- Carries the specimen stage of a sputter coater and keeps it electrically apart from the earthed chamber base.
- Datum (mm): chamber axis, base's top face at z 0.
- Base: socket 12 across and 5 deep on the axis; M3 threads at x ±13.5, y 0.
- Stage: a steel disc 50 across, underside at z 4.4, with a peg 5.9 across and 6.5 long. Users lift it out by hand for cleaning.
- An earthed plate with a 55 hole surrounds the stage from z 5 to 6.
- Load: stages and specimens, 4 N at most, with some shaking from the pump.
- Sputtered metal rains down from above. It must not form a conducting path from stage to base.
- Vacuum of about 7 Pa, near room temperature.
- 200 a year.

I turn this from PTFE rod: it insulates, gives off little gas in vacuum, and 4 N is nothing to it. A plug 11.8 mm across drops 4 mm into the base's socket and centres the stage.

The flange is 38 mm across, so the 50 mm stage overhangs it by 6 mm all round and shades it from falling metal. A hub 16 mm across rises from the flange to z 4.4 and carries the stage. Beyond the hub, an open gap of 1.4 mm separates stage and flange.

The screws are earthed, so their heads must stay clear of the stage. The flange is 3 mm thick with countersunk holes, and the heads end flush, 1.4 mm below the stage. Pan heads, 2.4 mm high, would reach z 5.4 and touch it.

The 6 mm bore gives the peg 0.1 mm of play, so the stage lifts out without tools.

The part in build123d (millimetres):

```python
"""Stage insulator."""

from build123d import *

CLEAR = {3: 3.4, 4: 4.5, 5: 5.2}
TOP_Z = 254
SIDES = (-1, 1)
PLATE_T = 7
BASE_T, LID_T = 12, 11
GLASS_H = 65
GASKET_LIP = 2.5
GLASS_Z = TOP_Z + PLATE_T + GASKET_LIP
SEAL_Z = GLASS_Z + GLASS_H + GASKET_LIP
LID_TOP_Z = SEAL_Z + PLATE_T
LID_Z = LID_TOP_Z - LID_T
BASE_TOP_Z = TOP_Z + BASE_T
LINER_T = 1
INSULATOR_T = 4.5
SHADOW_GAP = 0.5  # up at the cathode, not on this part; it only helps to set the stage's height
STUD_FLANGE_T = 3
CATHODE_H = 9.5
TARGET_T = 0.1
INSULATOR_Z = LID_Z - LINER_T - SHADOW_GAP - INSULATOR_T
CATHODE_Z = INSULATOR_Z - STUD_FLANGE_T - CATHODE_H
TARGET_Z = CATHODE_Z - TARGET_T
STAGE_T = 3
THROW = 35
STAGE_Z = TARGET_Z - THROW - STAGE_T
STAGE_PEG_D = 6
SOCKET_D, SOCKET_DEPTH, STOOL_D, STOOL_T = 12, 5, 38, 3
STOOL_SCREWS, STOOL_SINK = [(s * 13.5, 0) for s in SIDES], 6.72  # countersunk for ISO 10642 M3


def half_section(*points):
    """The outline of a turned piece, as (radius, z) corners."""
    with BuildSketch(Plane.XZ) as section:
        Polygon(*points, align=None)
    return section.sketch


# Lets the stage float electrically
top, spigot, low = STAGE_Z - BASE_TOP_Z, SOCKET_D / 2 - 0.1, 1 - SOCKET_DEPTH
with BuildPart() as stool:
    revolve(half_section((STAGE_PEG_D / 2, low), (spigot - 0.5, low), (spigot, low + 0.5), (spigot, 0), (STOOL_D / 2, 0),
                         (STOOL_D / 2, STOOL_T), (8, STOOL_T), (8, top), (STAGE_PEG_D / 2, top)))
    with Locations((0, 0, STOOL_T)), Locations(STOOL_SCREWS):
        CounterSinkHole(CLEAR[3] / 2, STOOL_SINK / 2, counter_sink_angle=90)

result = stool.part
```
